This is the part that hits the ball. It rides on a sprung carriage and strikes a 40 mm table-tennis ball of 2.7 g, which leaves at about 5 m/s; taken over a millisecond, that is some 14 N.

Datum: the carriage's flat top and the vertical plane of the striking face. The ball's centre is 4.4 mm above the top. Two M4 screws from above hold the part, 27 mm behind the face and 8 mm either side of centre. The carriage ends 14.5 mm behind the face, so the part reaches out beyond it, over screw heads that stand 1.1 mm below the datum top. Other screw heads leave 25 mm of width between them, 19 mm behind the face.

The set also uses the part as a general bracket on its 8 mm grid, with M4 screws. One per robot, 2,000 a year. Keep it light, as its mass slows the shot.

A flat striking face at right angles to a flat foot is a bent angle. It is laser cut from 2 mm 5052-H32, bent once and anodised.

The bend decides whether the ball is hit squarely. With an inside radius of 2 mm the outside radius is 4 mm, so the face is flat from 4 mm up. The ball touches at 4.4 mm. A larger radius would drive the ball downward.

The foot is 32 mm long, with holes at 11, 19 and 27 mm from the face. The last row takes the carriage's screws, and the front part reaches over the heads below. The other leg has the same length and holes, which makes it a general bracket. Three columns of holes give 24 mm width, 0.5 mm clear of the heads on each side. Free corners have a 2 mm radius for pupils' hands.

The part in CadQuery (millimetres):

```python
"""Angle bracket."""

import cadquery as cq

GRID = 8
HOLE = 4.2  # for M4
PLATE_T, PLATE_R = 2, 2
ANGLE_COLUMNS = 3
ANGLE_LONG = 32
ANGLE_FIRST = 11


def l_section(foot, leg, t):
    """A bent L with its outer corner at the origin, the foot toward -x and the leg toward +y."""
    return (
        cq.Workplane("YZ")
        .moveTo(-foot, 0)
        .lineTo(-2 * t, 0)
        .tangentArcPoint((0, 2 * t), relative=False)
        .lineTo(0, leg)
        .lineTo(-t, leg)
        .lineTo(-t, 2 * t)
        .tangentArcPoint((-2 * t, t), relative=False)
        .lineTo(-foot, t)
        .close()
    )


def angle_holes(columns, leg):
    return [((k - (columns - 1) / 2) * GRID, reach) for reach in range(ANGLE_FIRST, leg - GRID // 2, GRID) for k in range(columns)]


columns = ANGLE_COLUMNS
leg = ANGLE_LONG

part = (
    l_section(leg, leg, PLATE_T)
    .extrude(columns * GRID / 2, both=True)
    .edges("(|Y and >Z) or (|Z and <Y)")
    .fillet(PLATE_R)
)
foot_holes = (
    cq.Workplane("XY")
    .pushPoints([(x, -y) for x, y in angle_holes(columns, leg)])
    .circle(HOLE / 2)
    .extrude(PLATE_T)
)
leg_holes = (
    cq.Workplane("XZ")
    .pushPoints(angle_holes(columns, leg))
    .circle(HOLE / 2)
    .extrude(PLATE_T)
)

result = part.cut(foot_holes).cut(leg_holes)
```
